This part moves the water through a pool cleaning robot. It turns on an upright motor shaft inside a round duct. Heights are from the point where the shaft's flat begins, upward.

1. Shaft: 6 mm, with one flat that leaves 5.4 mm, from 0 to 7.8 mm. Its end has an M3 thread for a screw with a 9 mm washer.
2. Duct: 55 mm bore from 3 to 26 mm. It widens to a bell mouth below and narrows to 52 mm above. Bars cross the outlet at 38 mm. The part must never touch the bore.
3. Duty: about 12 m³/h upward at 3,000 rpm, turning clockwise seen from above. Torque is 0.1 N m, 0.16 at peak.
4. It runs in chlorinated or salt water that has passed a filter.
5. 20,000 a year.

12 m³/h through the ring between hub and bore is 1.5 m/s. A blade pitch of 48 mm at 3,000 rpm advances 2.4 m/s, which leaves room for slip.

I mould it in PA6-GF30, stiff enough for thin blades. Three blades sweep 88 degrees each, 264 in all, so none lies over the next and the mould opens straight along the shaft. Under each blade the root is filled down in a drafted skirt for the same reason. At the tip the blades are 2.2 mm thick in the middle of their sweep and 1 mm at both edges; toward the hub they thicken.

The tip radius of 26.3 mm leaves about 1.2 mm to the bore. That costs some flow, but it allows for play and swelling of the nylon.

The hub is 13.5 mm across and 22 high. Its bore has a matching flat and is 8 mm deep, 0.2 more than the shaft's flat, so the washer meets the hub first. It can't clamp it hard: the hub stands only on the step where the flat begins, 1.4 mm², and wet nylon at about 100 MPa gives way there at 140 N. An M3 screw at 0.5 N m pulls some 800 N, so the step sinks in by the 0.2 mm and the washer stops on the shaft's end. The screw is then tight on steel, and the hub is held between step and washer without a lasting clamp; the flat alone carries the torque. A 9.8 mm pocket above takes washer and screw.

The model, in build123d:

```python
"""Impeller. Lifts the water when it turns clockwise, seen from above."""

import math
from build123d import *

DRAFT = math.tan(math.radians(1))
CUT = Mode.SUBTRACT
PUMP_SHAFT_D = 6
PUMP_FLAT = 5.4
IMPELLER_HIGH = 22
IMPELLER_SEAT = 8
IMPELLER_R = 26.3
IMPELLER_HUB_D = 13.5
BLADES, BLADE_SWEEP, BLADE_PITCH, BLADE_Z = 3, 88, 48, 11


def polar(r, degrees, centre=(0, 0)):
    return (centre[0] + r * math.cos(math.radians(degrees)), centre[1] + r * math.sin(math.radians(degrees)))


def turned(points, at=(0, 0), on=Plane.XY):
    """A profile of (radius, height) revolved about an upright axis."""
    return on.location * Pos(*at) * Solid.revolve(Face(Wire.make_polygon([(r, 0, z) for r, z in points])), 360, Axis.Z)


def pin(at, d, z0, z1, on=Plane.XY, draft=0.0):
    """A cylinder, or a cone that is d across at z0 and narrows toward z1."""
    return turned([(0, z0), (d / 2, z0), (d / 2 - abs(z1 - z0) * draft, z1), (0, z1)], at, on)


def bore(at, d, mouth, floor, on=Plane.XY, lead=0.4, draft=0.0):
    """A cored hole with a lead-in at its mouth."""
    way = math.copysign(lead, floor - mouth)
    return turned([(0, mouth), (d / 2 + lead, mouth), (d / 2, mouth + way), (d / 2 - abs(floor - mouth) * draft, floor), (0, floor)], at, on)


def block(x0, x1, y0, y1, z0, z1):
    return Solid.make_box(abs(x1 - x0), abs(y1 - y0), abs(z1 - z0), Plane((min(x0, x1), min(y0, y1), min(z0, z1))))


def flatted(d, flat, z0, z1, lead=0.0):
    """A round shaft, or a bore with a lead-in at z0, with one flat toward +x."""
    return (bore((0, 0), d, z0, z1, lead=lead) if lead else pin((0, 0), d, z0, z1)) - block(flat - d / 2, d, -d, d, z0, z1)


def blade_z(turn):
    return BLADE_Z + BLADE_PITCH * turn / 360


def section(turn):
    thick = 1 + 1.2 * math.cos(math.radians(180 * turn / BLADE_SWEEP))
    z = blade_z(turn)
    skirt = [(r - 1, 2.5), (r + 0.2, 2.5), (r + 0.2 + (z - 2.5) * DRAFT, z - thick * 0.85)]  # drafted toward the lower half
    return Wire.make_polygon([(*polar(at, turn), high) for at, high in (*skirt, (IMPELLER_R, z - thick / 2), (IMPELLER_R, z + thick / 2), (r - 1, z + thick * 0.85))])
r = IMPELLER_HUB_D / 2
with BuildPart() as impeller:
    with BuildSketch(Plane.XZ):
        Polygon((0, 0), (r - 0.3, 0), (r, 3.5), (r - 0.2, IMPELLER_HIGH - 0.6), (r - 0.6, IMPELLER_HIGH), (0, IMPELLER_HIGH), align=None)
    revolve(axis=Axis.Z)
    with PolarLocations(0, BLADES):
        add(Solid.make_loft([section(BLADE_SWEEP * (k / 6 - 0.5)) for k in range(7)]))
    add([flatted(PUMP_SHAFT_D + 0.05, PUMP_FLAT + 0.05, 0, IMPELLER_SEAT, 0.5), pin((0, 0), 9.8, IMPELLER_HIGH, IMPELLER_SEAT, draft=DRAFT)], mode=CUT)

result = impeller.part
```
